Cooling air for a crop-spraying drone's electronics enters through the nose of its body shell. We need a cover that holds a foam filter there and keeps stalks and direct spray off it. The user takes it off to wash the foam.

Take the middle of the intake as datum. The nose is flat there, about 105 mm wide, and runs from 28 mm above the datum to 26 mm below it, where its edge is rounded 5 mm. Three air openings, each 18 mm wide and 26 mm high, are centred at -21, 0 and 21 mm. Pilot holes for 2.2 mm tapping screws lie 37 mm to either side and run right through the wall and a rib behind it, 6.7 mm in all. The foam block is 67 × 38 × 12 mm and should sit without rattling.

Expect sun, dust, farm chemicals and daily rinsing. Volume is 5,000 a year.

Sun and rinsing point to ASA, injection-moulded in two halves without slides. The cover is a shallow box of 88 × 42 mm, 13.5 mm deep, with 2 mm walls and 3° of draft.

Inside it is 11.5 mm deep, so the 12 mm foam is squeezed by 0.5 mm against the nose. The two screw wells leave about 66.5 mm between them, which grips the 67 mm foam at its ends as well.

The wells take the screw heads down to a 2 mm floor on the nose, so short screws do and no head stands proud. A small rib ties each well to the end wall.

Ten slots of 28 × 3.4 mm give about 930 mm² for air. They are narrow enough to stop stalks, and 2.6 mm bars remain between rows. The front edge is rounded 3 mm and the inside corners 1 mm.

The slots face forward and alone would leave those 930 mm² of foam open to direct spray, so an ASA hood covers them. It is moulded separately, also without slides, with 2 mm walls, and bonded on between the screw wells: 62 mm wide and 15 mm deep inside, and open only below. Its front reaches down to the cover's lower edge, 7 mm below the lowest slot, and its mouth gives the same 930 mm² for air. With the hood the cover stands 30.5 mm off the nose; a driver slim enough for the wells, 4.5 mm at most, still passes beside it to either screw.

The model, in FreeCAD:

```python
"""Filter cover. Lies on the nose; z points forward."""

import FreeCAD as App
import Part
from FreeCAD import Vector
from math import radians, tan

DRAFT = 1
SHELL_WALL = 2
INTAKE_W = 88
INTAKE_H = 42
INTAKE_DEPTH = 13.5
INTAKE_SCREW_Y = 37
HOOD_W, HOOD_DEPTH = 62, 15  # inside
HOOD_Y = 17  # the hood stands on the flat of the cover's front, which ends 17.4 above and below the middle

Z = Vector(0, 0, 1)
SIDES = (-1, 1)


def slope(degrees):
    return tan(radians(degrees))


def panel(length, width, radius, at):
    x, y = length / 2 - radius, width / 2 - radius
    corners = [at + Vector(*p) for p in ((x, y, 0), (-x, y, 0), (-x, -y, 0), (x, -y, 0))]
    if not radius:
        return Part.makePolygon(corners + corners[:1])
    arcs = [Part.makeCircle(radius, c, Z, 90 * i, 90 * i + 90) for i, c in enumerate(corners)]
    edges = []
    for i, arc in enumerate(arcs):
        following = arcs[(i + 1) % 4]
        edges += [arc, Part.makeLine(arc.valueAt(arc.LastParameter), following.valueAt(following.FirstParameter))]
    return Part.Wire(edges)


def slot(length, width, at):
    r = width / 2
    x = length / 2 - r
    return Part.Face(Part.Wire([
        Part.makeCircle(r, at + Vector(x, 0, 0), Z, -90, 90),
        Part.makeLine(at + Vector(x, r, 0), at + Vector(-x, r, 0)),
        Part.makeCircle(r, at + Vector(-x, 0, 0), Z, 90, 270),
        Part.makeLine(at + Vector(-x, -r, 0), at + Vector(x, -r, 0)),
    ]))


def rod(at, d, length, draft=0):
    """A round body that narrows by its draft on its way from at."""
    if draft:
        return Part.makeCone(d / 2, d / 2 - length * slope(draft), length, at, Z)
    return Part.makeCylinder(d / 2, length, at, Z)


def drafted(length, width, radius, at, height, draft=DRAFT, rounding=0):
    """A panel extruded up or down, narrowing away from its parting plane, with its far edges rounded."""
    inset = abs(height) * slope(draft)
    start = panel(length, width, radius, at)
    end = panel(length - 2 * inset, width - 2 * inset, radius - inset if radius else 0, at + Vector(0, 0, height))
    body = Part.makeLoft([start, end], True, True)
    if rounding:
        far = [e for e in body.Edges if abs(e.CenterOfMass.z - at.z - height) < 0.001]
        body = body.makeFillet(rounding, far)
    return body


part = drafted(INTAKE_W, INTAKE_H, 6, Vector(0, 0, 0), INTAKE_DEPTH, 3, 3)
part = part.cut(drafted(INTAKE_W - 2 * SHELL_WALL, INTAKE_H - 2 * SHELL_WALL, 4, Vector(0, 0, 0),
                        INTAKE_DEPTH - SHELL_WALL, 3, SHELL_WALL / 2))
for side in SIDES:
    x = side * INTAKE_SCREW_Y
    boss = rod(Vector(x, 0, 0), 7.4, INTAKE_DEPTH - 1, -DRAFT)
    rib = drafted(4, 4.6, 0, Vector(side * (INTAKE_SCREW_Y + 3.8), 0, INTAKE_DEPTH - 1.8), -(INTAKE_DEPTH - 1.8))
    part = part.fuse(boss).fuse(rib).removeSplitter()
    part = part.cut(rod(Vector(x, 0, SHELL_WALL), 4.6, INTAKE_DEPTH, -DRAFT))
    part = part.cut(rod(Vector(x, 0, 0), 2.4, SHELL_WALL))
slots = [
    slot(28, 3.4, Vector(x, y, INTAKE_DEPTH)).extrude(Vector(0, 0, -SHELL_WALL))
    for x in (-15.5, 15.5)
    for y in (-12, -6, 0, 6, 12)
]
part = part.cut(Part.makeCompound(slots))

# the hood keeps direct spray off the slots; it is moulded separately and bonded on
middle = Vector(0, HOOD_Y - 30, INTAKE_DEPTH)
hood = drafted(HOOD_W + 2 * SHELL_WALL, 60, 4, middle, HOOD_DEPTH + SHELL_WALL, DRAFT, 2)
hood = hood.cut(drafted(HOOD_W, 60 - 2 * SHELL_WALL, 2, middle, HOOD_DEPTH, DRAFT, SHELL_WALL / 2))
# cut open below, toward -y, from the flat down to the level of the cover's lower edge
corner = Vector(-50, -HOOD_Y, INTAKE_DEPTH)
along = Vector(0, HOOD_Y - INTAKE_H / 2, HOOD_DEPTH + SHELL_WALL)
low, high = corner - along, corner + along * 2
below = Part.Face(Part.makePolygon([low, high, Vector(-50, -60, high.z), Vector(-50, -60, low.z), low]))
hood = hood.cut(below.extrude(Vector(100, 0, 0)))

result = part.fuse(hood).removeSplitter()
Part.show(result)
```
